800 a year: the operating panel of a 3U rack drive, holding meter, buttons and lamps. Positions are x, z in mm from its centre, seen from behind.

**Case behind it:** 4.8 mm holes at (±200, ±45) and (±125, -56), and an M3 thread at (0, -56). A separate ledge for the cover has 4.8 mm holes at (0, 54) and (±125, 54).

**Beside it:** rack ears, 3 mm thick and 132.5 mm high, with inner edges at x = ±208.7. Their fronts and the panel's should be level. 3U allows 133.35 mm of height.

**Fitted in it:**
- Meter at (-31, 19), body 48 x 16, bezel 54 x 20.
- Two 10 mm buttons at (-40, -25) and (-22, -25); their switch takes M3 screws at (-49.5, -25) and (-12.5, -25).
- Four lamps with 8 mm threads at x = 173, z = -26, -3, 20 and 43.
- An M4 earth ring behind (-175, 28).

Buttons are pressed with up to 8 N. Dry room air, 0 to 45 °C.

All the interfaces lie in one plane, so the panel is a flat sheet with punched holes. I chose 5052-H32 aluminium, powder coated black, with the earth point left bare.

It is 3 mm thick, which brings its face level with the ears. It is also stiff enough. Taken as a strip held only at its end studs, 400 mm apart, it bends about 0.5 mm under 8 N at mid-span. Stiffness goes with thickness cubed, so 1.5 mm sheet would bend eight times as much.

The width of 416 mm leaves a 0.7 mm seam to each ear, and the height of 132.5 mm matches them.

Case, ledge and earth ring all need an M4 thread pointing backwards. Ten 4 mm holes take pressed-in studs, so no nuts or screw heads show there.

The buttons get 11 mm holes, with 0.5 mm free all round so that they don't rub. Only 2.3 mm of metal is left between each of them and the switch's screw hole beside it, less than the sheet's thickness, so those two 3.4 mm holes are drilled after the punching. The meter cut-out is 48.6 x 16.6 mm, and the bezel hides its edge by at least 1.4 mm, wherever the meter sits in it. Lamp holes are 8.4 mm.

The model, in build123d:

```python
"""Front panel, lying on its front face: the brief's z is y here, and +z points to the rear.

The constants give heights from under the case's feet; the panel's centre is at MID.
"""

from build123d import *

D = 276
H = 128
FOOT_H = 8
T = 1.5
TOP = FOOT_H + H
MID = FOOT_H + H / 2
CLEAR = {2.5: 2.9, 3: 3.4, 4: 4.5, 6: 7.5}  # clearance holes
LOW_Z = FOOT_H + 8
PANEL_H = 132.5
PANEL_T = 3
PANEL_W = 416
FACE = D + PANEL_T
CORNER_X = 200
CORNER_PITCH = 90
STUD_X = 125
CORNER_STUDS = [(s * CORNER_X, FACE, MID + b * CORNER_PITCH / 2) for s in (-1, 1) for b in (-1, 1)]
PANEL_STUDS = [(s * STUD_X, FACE, LOW_Z) for s in (-1, 1)]
LEDGE_UP = 8.5
LEDGE_STUDS = [(k * STUD_X, FACE, TOP - T - LEDGE_UP) for k in (-1, 0, 1)]
PANEL_SCREW = (0, FACE, LOW_Z)
LAMPS = [(173, FACE, 46 + 23 * k) for k in range(4)]
LAMP_HOLE = 8.4
METER = (-31, FACE, 91)
METER_CUT = (48, 16)
KEYS_Z = 47
KEY_PITCH = 18
KEY_D = 10
KEYS = [(METER[0] + s * KEY_PITCH / 2, FACE, KEYS_Z) for s in (1, -1)]
KEY_SCREW_PITCH = 37
KEY_SCREWS = [(METER[0] + s * KEY_SCREW_PITCH / 2, FACE, KEYS_Z) for s in (-1, 1)]
BOND_STUD = (-175, FACE, 100)
CUT = Mode.SUBTRACT
PANEL_HOLES = {d: [(x, z - MID) for x, y, z in points] for d, points in ((4, CORNER_STUDS + PANEL_STUDS + LEDGE_STUDS + [BOND_STUD]), (CLEAR[3], KEY_SCREWS + [PANEL_SCREW]), (LAMP_HOLE, LAMPS), (KEY_D + 1, KEYS))}
METER_WINDOW = (METER[0], METER[2] - MID), (METER_CUT[0] + 0.6, METER_CUT[1] + 0.6)

with BuildPart() as panel:
    with BuildSketch():
        Rectangle(PANEL_W, PANEL_H)
        for d, points in PANEL_HOLES.items():
            with Locations(points):
                Circle(d / 2, mode=CUT)
        with Locations(METER_WINDOW[0]):
            Rectangle(*METER_WINDOW[1], mode=CUT)
    extrude(amount=PANEL_T)

result = panel.part
```
